- Seats a motor's front ball bearing in an aluminium end piece. The bearing's outer ring is 55 mm across and 13 wide.
- Datum: the end piece's shoulder, which stops the bearing's front face. All else lies behind it.
- The end piece has a 63 JS7 bore in a hub 72 mm across. The motor's winding begins 21 mm behind the datum.
- The bearing must be held against 270 N rearward and come out for replacement; a standard 55 × 2 internal retaining ring is to be used.
- Radial load 827 N, which stands still while the shaft turns at 1500 rpm.
- The whole end warms by 100 K. The bearing must neither creep nor lose its fit.
- 3,000 a year.

Bored straight into aluminium, the seat would grow 0.06 mm more than the bearing at 100 K. A C45 sleeve grows with the bearing, and its bore opens by only about 0.02 mm more.

The loosening moves to the outside, where a press fit can absorb it. The sleeve is 63.13 mm across, 0.10 to 0.16 mm tight. Heat takes 11×10⁻⁶ × 63 × 100 = 0.07 mm, so at least 0.03 mm remains to hold the rearward push. As the press fit eases, the sleeve springs back, and its bore opens by about a quarter of the 0.07 mm. Hot, the 55 H7 seat is thus 0.02 to 0.05 mm over size, close to G7, which suits a load that stands still.

It is turned from tube, 19 mm long, which stays clear of the winding. The first 13 mm seat the bearing. Then comes the ring's groove, 58 mm across and 2.15 wide, with 3.85 mm of steel behind it to take the push. Wall is 4 mm, and 2.6 mm under the groove.

Pressing closes the bore unevenly, so it is finished to 55 H7 only after the sleeve is in place.

The part in CadQuery (millimetres):

```python
"""Front sleeve. z = 0 is its rear end; its front end, at z = 19, meets the end piece's shoulder."""

import cadquery as cq

LEAD_IN = 0.5
FRONT_BEARING = (30, 55, 13, 38.2, 7.1)
FIXED_PLAY = 0.015
FRONT_SLEEVE_D = 63
FRONT_SLEEVE_L = 19
FRONT_SLEEVE_FIT = 0.13
BORE_GROOVE_D = 58
BORE_GROOVE_W = 2.15


def lathe_section(corners):
    """Half the section of a round piece: corners (radius, z)."""
    return cq.Workplane("XZ").polyline(corners).close()


def ring_section(bore, d, z0, z1, edge=LEAD_IN):
    a, b = bore / 2, d / 2
    return lathe_section([(a + edge, z0), (b - edge, z0), (b, z0 + edge), (b, z1 - edge), (b - edge, z1), (a + edge, z1), (a, z1 - edge), (a, z0 + edge)])


sleeve = ring_section(
    FRONT_BEARING[1] + FIXED_PLAY, FRONT_SLEEVE_D + FRONT_SLEEVE_FIT, 0, FRONT_SLEEVE_L
).revolve(360, (0, 0, 0), (0, 1, 0))

groove = (
    cq.Workplane("XY")
    .workplane(offset=FRONT_SLEEVE_L - FRONT_BEARING[2])
    .circle(BORE_GROOVE_D / 2)
    .extrude(-BORE_GROOVE_W)
)

result = sleeve.cut(groove)
```
